- Rear half of a toy drone's camera case, which tilts by hand through 90 degrees.
- Datum: the seam plane at the line of sight; x sideways, y up, depths backward. The tilt axis is the x axis, in the seam.
- Front half: 33 mm square at the seam, 4 mm corners, 1 mm walls. Bosses for 1.4 mm screws, 6 mm long, at (0, 12) and (±12, -12).
- A fixed 4.0 mm stub enters at x = -16.5. Each half forms half its bearing, from 1.3 mm inside the case to 5.4 mm outside, within 6.8 mm radius, clear of the fixed ribs that stop the tilt. A 5 mm washer, screwed to the stub's end, runs on the bearing's inner face and keeps the case on.
- An O-ring, 4 x 1.5 mm, on the stub 3.4 mm outside the case must be squeezed 0.2 mm to hold the tilt.
- Three 1.0 mm leads, 1.2 mm apart, enter at x = +16.5 on the axis and must resist a tug.
- Circuit board and leads need 4 mm of depth.
- A fixed neck behind limits the swing to 19 mm radius.
- 200,000 a year.

Splitting the case on the tilt axis lets it close round the stub, O-ring and leads, with nothing threaded through. This half is an ABS moulding with 1 mm walls, stiff enough to keep the bearing round.

It is 9 mm deep, which gives the board and leads twice the room they need. With a 1 mm rounded edge its corners swing at 18.3 mm, inside the 19 mm limit.

The half bearing is 8.6 mm across with a 4.1 mm bore. Its groove has a radius of 3.3 mm: 2 mm of stub plus 1.5 mm of cord less the 0.2 mm squeeze.

On the far side a notch, 3.6 mm wide and 0.45 mm deep, meets its twin in the front half. Together they leave 0.9 mm for 1.0 mm leads, so closing the case clamps them.

Three tongues, 4 mm high, enter the front half at the two top corners and the bottom. They line up the seam and the bearing halves before the screws go in. The screw heads sit in wells, on 1 mm of plastic.

The part in CadQuery (millimetres):

```python
"""Camera back. z points forward from the seam, so depths backward are negative."""

from math import radians, sqrt, tan
import cadquery as cq

COVER_WALL = 1
DRAFT = 0.6
PLAY = 0.1  # on the diameter, between stub and bore
CLEAR_D = 1.6
WELL_D = 2.9
SEAT = 1.0  # plastic under a screw's head
LIP_W = 1.6
CASE, CASE_DEPTH, CASE_CORNER, CASE_EDGE = 33, 9, 4, 1
PIVOT_D = 4
PIVOT_IN = 1.3
PIVOT_OUT = 5.4
BEARING_D = 8.6
RING_CORD, RING_SQUEEZE, RING_GROOVE, RING_AT = 1.5, 0.2, 2, 3.4  # O-ring 4 x 1.5, whose friction keeps the tilt
WASHER_D = 5
CASE_SCREWS = [(0, 12), (-12, -12), (12, -12)]
TONGUE_H = 4
LEAD_NOTCH = (3.6, 0.9)  # grips the three leads when the case is screwed shut


def post(d, tip, root):
    """A round boss or core pin: d across at the height tip, wider by its draft toward root."""
    h = abs(root - tip)
    return cq.Workplane(
        obj=cq.Solid.makeCone(
            d / 2, d / 2 + h * tan(radians(DRAFT)), h, cq.Vector(0, 0, tip), cq.Vector(0, 0, root - tip)
        )
    )


def rib(xs, ys, tip, root, corner=0, draft=DRAFT):
    """A rectangular rib, pad or pocket between xs and ys at the height tip."""
    def outline(z, grow):
        plan = cq.Sketch().rect(abs(xs[1] - xs[0]) + 2 * grow, abs(ys[1] - ys[0]) + 2 * grow)
        if corner:
            plan = plan.vertices().fillet(corner + grow)
        return plan.moved(cq.Location(cq.Vector(sum(xs) / 2, sum(ys) / 2, z)))

    grow = abs(root - tip) * tan(radians(draft))
    return cq.Workplane("XY").placeSketch(outline(tip, 0), outline(root, grow)).loft(ruled=True)


def at(places, body):
    """Copies of the body at all the places."""
    return cq.Workplane("XY").pushPoints(places).eachpoint(lambda place: body.val().moved(place))


def about(width, middle=0):
    return middle - width / 2, middle + width / 2


def half_round(side, profile):
    """Half a body about the axis of the tilt; profile: distances out from the side of the case, and radii."""
    (first, _), (last, _) = profile[0], profile[-1]
    points = [(-CASE / 2 - out, r) for out, r in [(first, 0), *profile, (last, 0)]]
    return cq.Workplane("XY").polyline(points).close().revolve(180, (0, 0, 0), (side, 0, 0))


def case_box(side, depth):
    """The front (1) or back (-1) of the case, or the room that lies depth inside it."""
    narrow = CASE - 2 * depth - 2 * (CASE_DEPTH - depth) * tan(radians(1))
    return (
        rib(about(narrow), about(narrow), side * (CASE_DEPTH - depth), 0, CASE_CORNER - depth, draft=1)
        .faces(">Z" if side > 0 else "<Z")
        .edges()
        .fillet(max(CASE_EDGE - depth, 0.3))
    )


def case_outside(side):
    """With its half of the bearing."""
    return case_box(side, 0).union(
        half_round(side, [(-0.5, BEARING_D / 2), (PIVOT_OUT - 0.05, BEARING_D / 2), (PIVOT_OUT, PIVOT_D / 2)])
    )


def case_room(side):
    """With the bearing's bore, the O-ring's groove and the notch for the leads."""
    bore, groove, (near, far) = (PIVOT_D + PLAY) / 2, PIVOT_D / 2 + RING_CORD - RING_SQUEEZE, about(RING_GROOVE, RING_AT)
    return (
        case_box(side, COVER_WALL)
        .cut(rib((-CASE / 2, PIVOT_IN - CASE / 2), about(WASHER_D + 1), 0, side * CASE_DEPTH))
        .union(half_round(side, [(-PIVOT_IN - 1, bore), (near, bore), (near + 0.03, groove), (far - 0.03, groove), (far, bore), (PIVOT_OUT + 1, bore)]))
        .union(rib((CASE / 2 - 2, CASE / 2 + 1), about(LEAD_NOTCH[0]), side * LEAD_NOTCH[1] / 2, 0, draft=0))
    )


def tongue_places():
    """Inside the two top corners and the bottom wall of the case; x points at the wall."""
    corner = (CASE / 2 - CASE_CORNER) * sqrt(2) + CASE_CORNER
    return [
        cq.Location(cq.Vector(0, 0, 0), cq.Vector(0, 0, 1), angle) * cq.Location(cq.Vector(out - COVER_WALL, 0, 0))
        for angle, out in ((45, corner), (135, corner), (-90, CASE / 2))
    ]


def camera_back_tongues():
    """They enter the front half, and bring the seam and the halves of the bearing into line."""
    return at(tongue_places(), rib((0.1 - LIP_W, -0.15), about(COVER_WALL), TONGUE_H, 0))


def camera_back_outside():
    return (
        case_outside(-1)
        .cut(at(CASE_SCREWS, post(WELL_D, -SEAT, -CASE_DEPTH - 1)))
        .cut(cq.Workplane("XY").pushPoints(CASE_SCREWS).circle(CLEAR_D / 2).extrude(-CASE_DEPTH))
    )


def camera_back_room():
    return (
        case_room(-1)
        .cut(at(CASE_SCREWS, post(WELL_D + 2 * COVER_WALL, 0, -CASE_DEPTH)))
        .cut(at(tongue_places(), rib((-LIP_W, COVER_WALL / 2), about(COVER_WALL + 0.15), 0, -CASE_DEPTH)))
    )


result = camera_back_outside().cut(camera_back_room()).union(camera_back_tongues())
```
